- Job: blow room air into the rear of a vacuum pump's housing, through the crankcases and along the motor. An estimated 3 L/s is needed to carry off 90 W.
- Datum: the end of the motor shaft, on its axis.
- Shaft: 12 mm, with a flat 5.5 mm from the axis over its last 40 mm. It turns at 1,450 rpm, anticlockwise seen from outside.
- Duct round the fan: 78 mm bore, fixed to the housing.
- Room along the axis: 3 mm beyond the shaft's end, where a grille begins, and 28 mm inward, where a counterweight turns.
- Duty: up to eight hours a day at 5 to 40 °C.
- Quantity: one per pump, 3,000 a year.

Air has to go straight in along the shaft, so this is an axial fan: seven vanes on a 30 mm cup. At 74 mm across it clears the duct by 2 mm.

The vanes are twisted, steep at the cup and flatter at the tip, and advance 75 to 89 mm a turn. Through the 3,590 mm² ring between cup and tip, at 24 turns a second, that would be 7 L/s without slip. The 3 L/s needed is under half of that; the real flow is to be tested.

I injection mould it in acetal. No vane overlaps the next along the shaft (10 mm of a 13.5 mm pitch at the cup), so a two-part mould opens without slides.

The 11.8 mm bore with its flat presses onto the shaft and cannot slip round. Acetal relaxes with time, so the 17 mm hub is left free inside the cup for a steel spring ring.

The part in build123d (millimetres):

```python
"""Rear fan. An axial fan on a cup, which blows toward -Z as it turns about +Z.

Z points outward along the shaft, from the fan's outer face, which lies 2 mm beyond the shaft's end.
"""

from build123d import *

INTAKE_D = 78
SHAFT_D = 12
SHAFT_FLAT = 5.5
FAN_T = 2
FAN_HUB_D = 17
FAN_HUB_L = 12
FAN_SEAT = 8
FAN_GRIP = 0.1
VANES, VANE_T, VANE_H, VANE_ROOT, VANE_TIP, REAR_FAN_D, CUP_D, CUP_H = 7, 1.8, 8, 9, 22, INTAKE_D - 4, 30, 11
UP, DOWN = (Align.CENTER, Align.CENTER, Align.MIN), (Align.CENTER, Align.CENTER, Align.MAX)


def fan_hub():
    """The hub under the fan's face, with the blind bore for the shaft and its flat."""
    with BuildPart() as hub:
        with Locations((0, 0, -FAN_T)):
            Cone(FAN_HUB_D / 2 - 0.1, FAN_HUB_D / 2, FAN_HUB_L - FAN_T, align=DOWN)
        with BuildSketch(Plane.XY.offset(-FAN_T)):
            Circle(SHAFT_D / 2 - FAN_GRIP)
            with Locations((0, SHAFT_FLAT)):
                Rectangle(SHAFT_D, 2, align=(Align.CENTER, Align.MIN), mode=Mode.SUBTRACT)
        extrude(amount=-FAN_SEAT, mode=Mode.SUBTRACT)
        with Locations((0, 0, -FAN_HUB_L)):
            Cone(SHAFT_D / 2 + 0.5, SHAFT_D / 2 + 0.1, FAN_HUB_L - FAN_T - FAN_SEAT, align=UP, mode=Mode.SUBTRACT)
    return hub.part


def vane(section):
    """A twisted vane along X; section(width) gives its corners across, as (y, z), at the root and just past the tip."""
    with BuildPart() as body:
        for x, width in ((CUP_D / 2 - FAN_T, VANE_ROOT), (REAR_FAN_D / 2 + 2, VANE_TIP)):
            with BuildSketch(Plane.YZ.offset(x)):
                Polygon(*section(width), align=None)
        loft(ruled=True)
    return body.part


def under_vane(width):
    """The section under a vane, up to half its thickness, which the mould's core fills; it falls away with draft."""
    low, middle, edge = -CUP_H - 1, VANE_T / 2 - CUP_H, width / 2 + 0.5
    return [(-edge - 0.2, low), (edge + 0.6, low), (edge, middle + VANE_H), (width / 2, middle + VANE_H), (-width / 2, middle), (-edge, middle)]


low, high = -CUP_H, VANE_H - CUP_H
with BuildPart() as fan:
    with PolarLocations(0, VANES):  # under each vane, a pad turns the cup's draft toward the core
        add(vane(under_vane))
    Cone(CUP_D / 2 + 0.3, CUP_D / 2 + 0.6, CUP_H, align=DOWN, mode=Mode.INTERSECT)
    with PolarLocations(0, VANES):
        add(vane(lambda w: [(-w / 2, low), (w / 2, high), (w / 2, high + VANE_T), (-w / 2, low + VANE_T)]))
    Cylinder(REAR_FAN_D / 2, CUP_H, align=DOWN, mode=Mode.INTERSECT)
    Cone(CUP_D / 2, CUP_D / 2 - 0.3, CUP_H, align=DOWN)
    with Locations((0, 0, -FAN_T)):
        Cone(CUP_D / 2 - 1.6, CUP_D / 2 - FAN_T + 0.1, CUP_H - FAN_T, align=DOWN, mode=Mode.SUBTRACT)
    add(fan_hub())

result = fan.part
```
